In a small quadcopter, two circuit boards with a gyro must be held apart and kept from the shaking of rotors that turn at 27,000 to 45,000 rpm. This piece does so on one side; a second, turned half round, serves the other, so 600 are needed a year.

From the craft's centre and the frame plate's top face, the lower board's upper face is at height 0 and the upper board's underside at 3.2 mm. M1.4 screws pass through both boards at (8, ±8) mm. The boards reach 11 mm out. The plate offers holes at (15.3, ±5.2) for M1 × 3 screws from below, through 1 mm of metal. The boards and what they carry weigh about 5 g, so a 30 g knock puts 0.74 N on each side. The shop moulds in two halves, without slides.

Rotor vibration lies at 450 to 750 Hz, so the boards should float on something soft. The carrier is moulded in TPU of 85 Shore A, and no rigid part bridges it between boards and plate.

Two posts, 3.2 mm tall, set the gap between the boards; they are 3.2 mm across with 1.6 mm holes for the stack screws. From each post an arm 2.8 mm wide bends outward to an ear over the plate's hole. The arms are the springs. I estimate the stack's frequencies at 150 to 410 Hz, the upper end rather near the rotors', so this must be tested.

The wing is 2 mm thick, which takes all the thread that a 3 mm screw has left after the plate, and 1.2 mm stays free under the upper board. A 2.4 mm waist joins the ears into one piece, outside the boards' edge. Everything rises from a flat underside, where the mould parts, and core pins form the four holes.

The part in OpenSCAD (millimetres):

```openscad
// Board carrier. The wing on the +x side: its posts keep the boards apart, its ears are screwed to the plate.

$fn = 96;

frame_pilot_d = 0.8;
stack_pitch = 16;
board_hole_d = 1.6;
stack_gap = 3.2;
carrier_t = 2;
post_d = 3.2;
carrier_knee = [10.6, 8.4];
carrier_ear = [15.3, 5.2];
carrier_waist = [14.2, 1.8];
wing_w = 2.8;
waist_w = 2.4;
wing_fillet = 2;
carrier_posts = [for (sy = [1, -1]) [stack_pitch / 2, sy * stack_pitch / 2]];
carrier_ears = [for (sy = [1, -1]) [carrier_ear[0], sy * carrier_ear[1]]];
eps = 0.01;

// A round-ended bar from a to b.
module link(a, b, width) {
    hull() {
        translate(a) circle(d = width);
        translate(b) circle(d = width);
    }
}

module half_wing() {
    link(carrier_posts[0], carrier_knee, wing_w);
    link(carrier_knee, carrier_ear, wing_w);
    link(carrier_ear, carrier_waist, waist_w);
    link(carrier_waist, [carrier_waist[0], 0], waist_w);
}

// Both halves, with the hollow corners rounded.
module wing() {
    offset(r = -wing_fillet) offset(delta = wing_fillet) {
        half_wing();
        mirror([0, 1]) half_wing();
    }
}

module carrier() {
    difference() {
        union() {
            linear_extrude(carrier_t) wing();
            for (p = carrier_posts)
                translate(p) cylinder(d = post_d, h = stack_gap);
        }
        for (p = carrier_posts)
            translate([p[0], p[1], -eps])
                cylinder(d = board_hole_d, h = stack_gap + 2 * eps);
        for (p = carrier_ears)
            translate([p[0], p[1], -eps])
                cylinder(d = frame_pilot_d, h = carrier_t + 2 * eps);
    }
}

carrier();
```
